Rotor shaft for a drone's outrunner motor, up to 3,900 rpm, in spray. Heights are given downward from the top of the rotor's hub, where the propeller sits.

The aluminium hub has a recess 16.6 wide and 2 deep, then a 13 mm bore down to 14.5. There its nose meets the upper bearing. Both bearings are 12 x 28 x 8: one from 14.5 to 22.5, the other from 38.5 to 46.5, with a loose spacer between their inner rings. Both inner rings and the spacer must be clamped against the nose. About 8 mm of room is left below the lower bearing.

Above the datum come a propeller with a 10 mm bore, 10 thick, and a 2.5 mm plate with the same bore. Both need centring; their own screws carry the torque. Lift is 122 N at peak, 260 N at worst, and must not depend on a press fit. 400 a year.

Lift pulls the hub upward, so the shaft has a head, 16 across and 2 high, lying in the hub's recess. The hub lifts on that head, and the press fit below it (13.04 in 13) only has to keep the shaft true. The head ends flush with the hub, so the propeller clamps it down as well.

The bearing length is 11.99, a sliding fit that lets the rings be clamped. It ends 0.3 short of the lower bearing's face. A washer under an M5 screw therefore presses on the inner ring and not on the shaft's end, and clamps rings and spacer against the nose. The thread is 10.5 deep.

On top a 9.95 spigot, 12.5 long, centres propeller and plate.

Lift adds little stress: 260 N on the M5 screw is 18 MPa. Stainless 303 is chosen because it turns freely and stands the spray once passivated. Bearing and hub seats are turned in one chucking.

The part in FreeCAD (millimetres):

```python
"""Shaft. z points up; the hub's top, from which the brief counts downward, lies at z = 52 (PROP_Z)."""

import FreeCAD as App
import Part
from FreeCAD import Vector

LEAD_IN = 0.4
PLAY = 0.05
BEARING_BORE = 12
BEARING_W = 8
BEARING_Z = 5.5
BEARING_SPAN = 24
PRESS = 0.04
BEARING_TOP = BEARING_Z + BEARING_SPAN + BEARING_W
PROP_Z = 52
SHAFT_D = BEARING_BORE - 0.01
SHAFT_SEAT = 13
SHAFT_HEAD = 16
HEAD_T = 2
SHAFT_TAP = 10.5
SHAFT_END = BEARING_Z + 0.3
PROP_T = 10
PROP_BORE = 10
PROP_PLATE_T = 2.5


def about_z(profile):
    """The section of a round piece from (diameter, z) corners."""
    points = [Vector(d / 2, 0, z) for d, z in profile]
    return Part.Face(Part.makePolygon(points + points[:1]))


SHAFT_TOP, SHAFT_STEP = PROP_Z + PROP_T + PROP_PLATE_T, BEARING_TOP + 1

c, seat, spigot = LEAD_IN, SHAFT_SEAT + PRESS, PROP_BORE - PLAY
part = about_z([(0, SHAFT_END), (SHAFT_D - 2 * c, SHAFT_END), (SHAFT_D, SHAFT_END + c), (SHAFT_D, SHAFT_STEP),
                (seat, SHAFT_STEP + 1), (seat, PROP_Z - HEAD_T), (SHAFT_HEAD, PROP_Z - HEAD_T), (SHAFT_HEAD, PROP_Z),
                (spigot, PROP_Z), (spigot, SHAFT_TOP - c), (spigot - 2 * c, SHAFT_TOP), (0, SHAFT_TOP)])
part = part.revolve(Vector(0, 0, 0), Vector(0, 0, 1), 360)
for d, depth in ((5, SHAFT_TAP), (4.2, SHAFT_TAP + 3)):
    part = part.cut(Part.makeCylinder(d / 2, depth, Vector(0, 0, SHAFT_END)))

result = part
Part.show(result)
```
